Two footplates of a therapy bed swing on one toe axle. This part holds the axle on its post and ends the swing.

- Datum: middle of the toe axle; z along the axle, x toward the child's head, y away from the bed.
- Post: 25 mm square steel tube from below, ending at y = −10; welded.
- Axle: 12 mm, fixed by an M5 screw that enters from −x at z = 0.
- Each side: a steel tube, 25 mm outside and 14 inside, begins at z = ±16.3. Its end has notches 8 mm deep. They leave free a bar 10 mm wide across the axis, from 0 to 18° of footplate swing, with the bar's own middle at 9°.
- Load: 590 N on one foot, 104 mm out along the axle. It turns that tube with 77 N m against the stop, and bends the axle.
- 150 a year.

Stops and axle seat in one piece keep the swing's ends true to the axis. The sleeve is turned from S355, which welds well and is stronger than the usual mild steel.

It is 32 mm in diameter and 48 mm long. The last 8 mm at each end are milled away except for two dogs, a bar 10 mm wide set at 9°. The tube's notches meet them at both ends of the 18° swing. One foot's 77 N m loads two dogs with about 4.7 kN each. On some 50 mm² of contact that is 94 MPa.

A flat milled at y = −10, 27 mm long, seats the post and leaves 4 mm of wall over the bore. The sleeve reaches 11.5 mm past the post on both sides, so the axle is held 80 mm from the foot's load instead of 91.5 mm.

Welding would pull a finished bore out of true. It is therefore drilled under size and reamed to 12 mm on the welded carriage. A 5.5 mm hole on −x takes the axle's screw.

The part in build123d (millimetres):

```python
"""Toe sleeve. About the toe axis (Z); X points toward the child's head and Y away from the bed. The dogs on its ends stop the toe tubes, and carry a child who stands on one foot."""

from build123d import *

FOOT_RANGE = (0, 18)
TOE_POST = 25
SLEEVE_D, SLEEVE_L, SLEEVE_FLAT, DOG_W, DOG_L = 32, 32, 10, 10, 8
TOE_AXLE_D = 12
X = Vector(1, 0, 0)
UP = (Align.CENTER, Align.CENTER, Align.MIN)


def drill(d, depth, along, *mouths):
    """Holes from each mouth, along a direction."""
    with Locations(*[Plane(origin=m, z_dir=along) for m in mouths]):
        Cylinder(d / 2, depth, align=UP, mode=Mode.SUBTRACT)


def block(x, y, z, mode=Mode.ADD):
    """A box between three pairs of coordinates."""
    with Locations((sum(x) / 2, sum(y) / 2, sum(z) / 2)):
        Box(abs(x[1] - x[0]), abs(y[1] - y[0]), abs(z[1] - z[0]), mode=mode)


with BuildPart() as piece:
    Cylinder(SLEEVE_D / 2, SLEEVE_L + 2 * DOG_L)
    chamfer(piece.edges().filter_by(GeomType.CIRCLE), 1)
    Cylinder(TOE_AXLE_D / 2, SLEEVE_L + 2 * DOG_L, mode=Mode.SUBTRACT)
    for s in (-1, 1):
        with BuildSketch(Plane.XY.offset(s * SLEEVE_L / 2)):
            Circle(SLEEVE_D)
            Rectangle(SLEEVE_D + 2, DOG_W, rotation=sum(FOOT_RANGE) / 2, mode=Mode.SUBTRACT)
        extrude(amount=s * DOG_L, mode=Mode.SUBTRACT)
    block((-20, 20), (-20, -SLEEVE_FLAT), (-TOE_POST / 2 - 1, TOE_POST / 2 + 1), Mode.SUBTRACT)
    drill(5.5, SLEEVE_D / 2, -X, (0, 0, 0))

result = piece.part
```
